Lower housing of a greased worm drive, 100,000 a year (two per robot). Origin on the wheel's axis, z from the pane.
- Wheel: 66.1 mm across, 8 mm thick, middle at z = 31.5. A flanged bush under it (12 mm outside, 8 long, flange 16 x 2) has its flange top at z = 27.
- Worm: 8 mm across, along y at x = 35.45, z = 31.5. Motor face at y = 29: 10 mm boss, two M2.5 screws 16 mm apart. The far end runs in a bush 6 mm outside, 4 long, flange 9 x 1.5, seated at y = -15.
- Robot floor: a 16.3 mm hole centres you. Screw bosses, 2.9 mm, top at z = 25.4: (53, 14), (-7, 39), (-3.5, -39.5).
- A cover with the upper bush closes the case, its ceiling at z = 40, its ears 2.6 mm thick; 2.9 x 9.5 screws at (50.3, -6), (8.2, 38.7), (-39.5, 3.5). It must line up.

Peak output 2 N m, worm thrust 62 N, about 65 °C.

The worm's two supports must stay in line, so both belong in this one piece. I split the housing at z = 28, below the worm's axis, and let a 3 mm motor wall and a 3.4 mm pillar for the far bush rise past the split. Motor and bush seats are then reamed in one line.

Glass-filled nylon loses nearly half its dry stiffness by 65 °C, but the 5 GPa or so that remain are twice what ABS has at room temperature. At this volume it is moulded, with one slide for the holes along the worm. Moulded bores are not true enough for bushes, so all seats are finished by reaming: 11.93 mm and 5.97 mm for the press fits, 10.02 mm for the motor's boss.

Walls are 1.4 mm. The 33.9 mm inner radius leaves 0.85 mm round the wheel. A 16 mm boss below holds the shaft bush and centres the case in the floor. Ears carry the screws, and two moulded 2.5 mm dowels set the cover's bush over this one.

The part in build123d (millimetres):

```python
"""Gear case. stock: what the mould leaves on the diameter of the seats."""

import math
from build123d import *

BIG = (2.9, 9.5, 5.5, 2.4, 2.3, 3.3, 6)
BIG_L, BIG_PILOT, BIG_CLEAR, BIG_BOSS = BIG[1], *BIG[4:]
FILLED_PILOT = 2.5  # for a large screw in glass-filled nylon
MODULE = 0.8
TEETH = 80
WORM_PITCH_D = 6.4
LEAD_ANGLE = math.degrees(math.asin(MODULE / WORM_PITCH_D))  # 7 degrees: greased, it passes two thirds of the power
WORM_LEAD = math.pi * MODULE / math.cos(math.radians(LEAD_ANGLE))
WHEEL_PITCH_R = WORM_LEAD * TEETH / math.tau
WORM_X, WORM_Z = WHEEL_PITCH_R + WORM_PITCH_D / 2, 31.5
WHEEL_W = 8
WHEEL_Z = WORM_Z - WHEEL_W / 2
MOTOR_Y = 29
MOTOR_SCREW_PITCH = 16
MOTOR_WALL = 3
MOTOR_SEAT = 10.02
MOTOR_HOLES = [(side * MOTOR_SCREW_PITCH / 2, 0) for side in (1, -1)]
SHAFT_BUSH, SHAFT_BUSH_SEAT = (8, 12, 8, 16, 2), 11.93
TIP_BUSH_SEAT = 5.97
TIP_BUSH_Y = -15
PILLAR_T = 3.4
BUSH_BORE, BUSH_D, BUSH_L, _, BUSH_FLANGE_T = SHAFT_BUSH
WASHER_T = 0.5
END_PLAY = 0.3
SHAFT_COLLAR_T = 1.7
COLLAR_TOP = WHEEL_Z + WHEEL_W + SHAFT_COLLAR_T
CASE_TOP = WHEEL_Z - WASHER_T - BUSH_FLANGE_T  # the gear case's floor, on which the lower bush seats
COVER_SEAT_Z = COLLAR_TOP + WASHER_T + END_PLAY + BUSH_FLANGE_T  # and the upper bush
CASE_WALL, CASE_SPLIT_Z, CASE_IN_R, CASE_BOSS_D = 1.4, 28, 33.9, 16
CASE_OUT_R = CASE_IN_R + CASE_WALL
TROUGH = [(16, -21.5), (WORM_X + 8.3, -21.5), (WORM_X + 13.3, 12), (WORM_X + 13.3, MOTOR_Y), (16, MOTOR_Y)]  # the worm's part of the case
CASE_EARS, CASE_EAR_T = [(53, 14), (-7, 39), (-3.5, -39.5)], 2.6
COVER_EARS = [(50.3, -6), (8.2, 38.7), (-39.5, 3.5)]
DOWELS = [(-37.7, 8.6), (50.3, -0.6)]
DOWEL_D = 2.5
DOWEL_H = 2.2


def slope(degrees):
    return math.tan(math.radians(degrees))


class Peg(BasePartObject):
    """A round boss or cored hole: diameter d at height root, narrowing by the draft toward height tip."""

    def __init__(self, d, root, tip, draft=0.6, mode=Mode.ADD):
        plane, length = Plane((0, 0, root), x_dir=(1, 0, 0), z_dir=(0, 0, tip - root)), abs(tip - root)
        solid = Solid.make_cone(d / 2, d / 2 - length * slope(draft), length, plane) if draft else Solid.make_cylinder(d / 2, length, plane)
        super().__init__(part=solid, mode=mode)


def drafted(outline, root, tip, draft=1.0):
    """A prism on a flat outline, full size at height root and narrowing toward height tip."""
    face = outline.face().moved(Pos(0, 0, root))
    if face.normal_at().Z * (tip - root) < 0:
        face = -face
    return Solid.extrude_taper(face, (0, 0, tip - root), draft) if draft else Solid.extrude(face, (0, 0, tip - root))


def oblong(x0, x1, y0, y1, radius=0.0):
    """A rectangle between its bounds, with round corners."""
    with BuildSketch() as outline:
        with Locations(((x0 + x1) / 2, (y0 + y1) / 2)):
            RectangleRounded(x1 - x0, y1 - y0, radius) if radius else Rectangle(x1 - x0, y1 - y0)
    return outline.face()


def centred(x, y, size, radius=0.0, grow=0.0):
    return oblong(x - size[0] / 2 - grow, x + size[0] / 2 + grow, y - size[1] / 2 - grow, y + size[1] / 2 + grow, radius and radius + grow)


def belt(circles, grow=0.0, hollow=None):
    """The outline of a belt round circles (x, y, r), listed anticlockwise; hollow: the radius to which its closing side curves in."""
    circles = [(Vector(x, y), r + grow) for x, y, r in circles]
    rim = lambda circle, angle: circle[0] + Vector(math.cos(angle), math.sin(angle)) * circle[1]
    sides = []
    for a, b in zip(circles, circles[1:] + circles[:1]):
        span = b[0] - a[0]
        normal = math.atan2(span.Y, span.X) - math.acos((a[1] - b[1]) / span.length)
        if hollow and a is circles[-1]:
            reach = hollow - grow + a[1]
            lean = math.asin(span.length / 2 / reach)
            middle = rim(((a[0] + b[0]) / 2, reach * math.cos(lean) - hollow + grow), normal)
            sides.append((normal + lean, normal - lean, Edge.make_three_point_arc(rim(a, normal + lean), middle, rim(b, normal - lean))))
        else:
            sides.append((normal, normal, Edge.make_line(rim(a, normal), rim(b, normal))))
    edges = []
    for circle, before, after in zip(circles, sides[-1:] + sides[:-1], sides):
        sweep = (after[0] - before[1]) % math.tau
        edges += [Edge.make_three_point_arc(*(rim(circle, before[1] + k * sweep) for k in (0, 0.5, 1))), after[2]]
    return Face(Wire(edges))


def ear(spot, toward, width):
    """A lug round a screw that reaches back to a point."""
    return belt([(*spot, width / 2), (*toward, width / 2)])


def trough_outline(inset=0.0):
    with BuildSketch() as trough:
        Polygon(*TROUGH, align=None)
        if inset:
            offset(amount=-inset)
    return trough.face()


def case_body(inset, root, tip, draft=1.0):
    """The gear case's outline, the wheel's round and the worm's trough, as a drafted prism."""
    with BuildPart() as body:
        Peg(2 * (CASE_OUT_R - inset), root, tip, draft)
        add(drafted(trough_outline(inset), root, tip, draft))
    return body.part


def case_ear(x, y, width=BIG_BOSS + 0.8):
    return ear((x, y), (x - 6, y) if x > WORM_X else (0.85 * x, 0.85 * y), width)


def motor_axis(y):
    return Plane((WORM_X, y, WORM_Z), x_dir=(1, 0, 0), z_dir=(0, 1, 0))


def case_side_holes(stock=0.0, beyond=0.0):
    """Seats for the motor's boss and the tip bush, in line, and the motor's two screw holes."""
    wall, pillar_end = MOTOR_Y - MOTOR_WALL - 0.5, TIP_BUSH_Y - PILLAR_T - 0.4
    holes = [Solid.make_cylinder((MOTOR_SEAT - stock) / 2, MOTOR_WALL + 0.5 + beyond, motor_axis(wall)),
             Solid.make_cylinder((TIP_BUSH_SEAT - stock) / 2, wall - pillar_end, motor_axis(pillar_end))]
    return holes + [Solid.make_cylinder(1.4, MOTOR_WALL + 0.5 + beyond, motor_axis(wall)).moved(Pos(x, 0, 0)) for x, _ in MOTOR_HOLES]


stock = 0.0

bottom, wall_top, seat_z = CASE_TOP - CASE_WALL, COVER_SEAT_Z - 0.6, CASE_TOP - BUSH_L + BUSH_FLANGE_T
with BuildPart() as case:
    add(case_body(0, CASE_SPLIT_Z, bottom))
    with BuildSketch(Plane.XY.offset(CASE_SPLIT_Z)):
        add([case_ear(x, y) for x, y in CASE_EARS + COVER_EARS] + [case_ear(x, y, DOWEL_D + 3) for x, y in DOWELS])
    extrude(amount=-CASE_EAR_T)
    add(case_body(CASE_WALL, CASE_SPLIT_Z, CASE_TOP), mode=Mode.SUBTRACT)
    # The motor's wall, square on its outer face, and the pillar of the tip bush
    with BuildSketch(Plane.YZ.offset(WORM_X), mode=Mode.PRIVATE) as side:
        Polygon((MOTOR_Y - MOTOR_WALL - 0.08, bottom), (MOTOR_Y, bottom), (MOTOR_Y, wall_top), (MOTOR_Y - MOTOR_WALL + 0.08, wall_top), align=None)
    add(extrude(side.sketch, 14, both=True, mode=Mode.PRIVATE) & drafted(centred(WORM_X, MOTOR_Y, (25, 10)), bottom, wall_top, 3))
    add(drafted(oblong(WORM_X - 5.4, WORM_X + 5.4, TIP_BUSH_Y - PILLAR_T, TIP_BUSH_Y + 0.08, 0.8), CASE_TOP, WORM_Z + 5.2, 0.6))
    add(case_side_holes(stock), mode=Mode.SUBTRACT)
    Peg(CASE_BOSS_D, bottom, seat_z)
    Peg(SHAFT_BUSH_SEAT - stock, CASE_TOP, seat_z, 0, mode=Mode.SUBTRACT)
    Peg(BUSH_D + 1, CASE_TOP, CASE_TOP - 0.7, 45, mode=Mode.SUBTRACT)
    with Locations(*CASE_EARS):
        Peg(BIG_CLEAR, CASE_SPLIT_Z, CASE_SPLIT_Z - CASE_EAR_T, 0, mode=Mode.SUBTRACT)
    with Locations(*COVER_EARS):
        Peg(BIG_BOSS, CASE_SPLIT_Z - CASE_EAR_T, CASE_SPLIT_Z + CASE_EAR_T - BIG_L)
        Peg(FILLED_PILOT, CASE_SPLIT_Z, CASE_SPLIT_Z + CASE_EAR_T - BIG_L, 0, mode=Mode.SUBTRACT)
    with Locations(*DOWELS):
        Peg(DOWEL_D, CASE_SPLIT_Z, CASE_SPLIT_Z + DOWEL_H - 0.5, 0)
        Peg(DOWEL_D, CASE_SPLIT_Z + DOWEL_H - 0.5, CASE_SPLIT_Z + DOWEL_H, 35)

result = case.part
```
